- Joins a lever to the rod that rocks it, in the drive that makes a sewing foot hop. The two lie in separate planes, with a crank turning between them.
- Datum: the lever's front face, measured to the rear.
- Lever: bronze, 0 to 6 mm, with a 6 mm hole that holds the pin firmly.
- Rod: bronze, 30.6 to 38.6 mm, bore 6, swinging freely. Its other end keeps it in its plane between faces at 30.5 and 38.7.
- Another rod passes 1.7 mm in front of the lever. A wall stands at 49.5 mm.
- The crank's rim stays more than 10 mm from the pin's axis.
- Load: 50 N across the pin at the rod, reversing, 3,000 times a minute.
- Oil mist. Yearly need: 300.

This pin is a cantilever: the rod's middle is 28.6 mm behind the lever. It is turned from 42CrMo4 in one piece, since a spacer on a thin pin would not stiffen it.

Between lever and rod it is 10 mm thick, which keeps the long middle stiff. Its front shoulder seats on the lever and squares the pin. The weakest section is the 6.03 mm press fit at the lever's face: 50 × 28.6 / 21.5 = 66 MPa.

The press end is 6 mm long, flush with the lever's front, so it keeps the full gap to the rod passing there.

At the rear, a 5.96 mm journal starts at 30.5 mm and runs 9 mm, past the whole rod. The rod is held sideways at its other end, so there is no clip or groove here. Both ends have 0.4 mm lead-ins.

CAD program (FreeCAD, mm):

```python
"""Hop pin."""

import FreeCAD as App
import Part
from FreeCAD import Vector

RUN = 0.04
TIGHT = 0.03
FLOAT = 0.1
LEAD = 0.4
CRANK_Y = (25, 49)


def turned(*points):
    """Revolves (diameter, z) points about Z; a third number chamfers that corner."""
    flat, profile = [Vector(p[0] / 2, 0, p[1]) for p in points], []
    for k, p in enumerate(flat):
        beside = (flat[k - 1], flat[(k + 1) % len(flat)])
        profile += [p + (q - p).normalize() * points[k][2] for q in beside] if len(points[k]) == 3 else [p]
    face = Part.Face(Part.makePolygon(profile + profile[:1]))
    return face.revolve(Vector(0, 0, 0), Vector(0, 0, 1), 360)


HOP_Y = CRANK_Y[1] + FLOAT
HOP_LEVER_Y, HOP_LEVER_T = 18.5, 6

shoulder = HOP_Y - FLOAT - HOP_LEVER_Y
pin = turned((0, 0), (6 + TIGHT, 0, LEAD), (6 + TIGHT, HOP_LEVER_T), (10, HOP_LEVER_T), (10, shoulder), (6 - RUN, shoulder), (6 - RUN, shoulder + 9, LEAD), (0, shoulder + 9))

result = pin
Part.show(result)
```
